A 69 g drone lands on the undersides of its four motor cups. Design the piece that meets the ground there and also cushions the motor from below.

Take the ground as datum, z up. The cup's floor runs from z 2.6 to 3.4 and has a round 3.6 mm hole. Above it is a chamber 6.6 mm across, closed by the motor's flat base at z 4.7. There the motor stops on a rigid ledge round the chamber, and clips hold it down. Below, the cup's underside is flat to at least 5.8 mm across.

A hard landing puts 20 N through the craft. If it rocks onto two cups, each takes 10 N. The piece goes in by hand from below, before the motor, and must stay in without glue. Use is dry, 5 to 40 °C. We need 120,000 a year.

Rubber can do all three jobs here: cushion, grip the floor and button itself in. I mould it in natural rubber.

The pad is 5 mm across and 2.6 mm high, with a 0.6 mm radius at the ground. Its shoulder meets the cup's underside on a ring from 3.6 to 5 mm across, 9.5 mm² in all. At 10 N that is about 1.1 MPa if the shoulder takes everything.

A 3.6 mm neck fills the hole. Above it a 4.8 mm barb overhangs the floor by 0.6 mm all round, then tapers to lead the piece in. The head ends at z 4.7, where it only touches the motor. The ledge stops the can at the same height, so the head has no squeeze and doesn't cushion the can. A taller head wouldn't either: the can would still stand on the ledge, and the rubber would only push up against the clips. The pad does that job, because a landing reaches the can only through the pad, whether it goes on by cup and ledge or by the head. At 10 N the pad's 19.6 mm² section carries 0.51 MPa. With a modulus of about 2.5 MPa, usual for soft natural rubber, it gives by a fifth of its 2.6 mm, about 0.5 mm.

A blind core, 1.8 mm wide at the top and 3.2 mm deep, lets the head give as it passes the hole and as it strips from the mould.

CAD program (OpenSCAD, mm):

```openscad
// Foot. Buttoned into the cup's floor from below: its shoulder gives a landing to the frame, and its head lies against the motor.

$fn = 96;

CUP_FLOOR = 3.4;
CUP_BOTTOM = 2.6;
MOTOR_Z = 4.7;
FOOT_D = 5;
FOOT_NECK = 3.6;
FOOT_BARB = 4.8;
FOOT_CORE = 1.8;
FOOT_FILLET = 0.6;

r = FOOT_D / 2;
neck = FOOT_NECK / 2;
barb = FOOT_BARB / 2;
core = FOOT_CORE / 2;

module outline() {
    polygon(concat(
        [[0, 0]],
        [for (a = [-90 : 5 : 0])
            [r - FOOT_FILLET + FOOT_FILLET * cos(a), FOOT_FILLET + FOOT_FILLET * sin(a)]],
        [
            [r, CUP_BOTTOM],
            [neck, CUP_BOTTOM],
            [neck, CUP_FLOOR],
            [barb, CUP_FLOOR],
            [barb, CUP_FLOOR + 0.4],
            [neck - 0.1, MOTOR_Z],
            [core, MOTOR_Z],
            [core - 0.1, 1.5],
            [0, 1.5]
        ]
    ));
}

module foot() {
    rotate_extrude() outline();
}

foot();
```
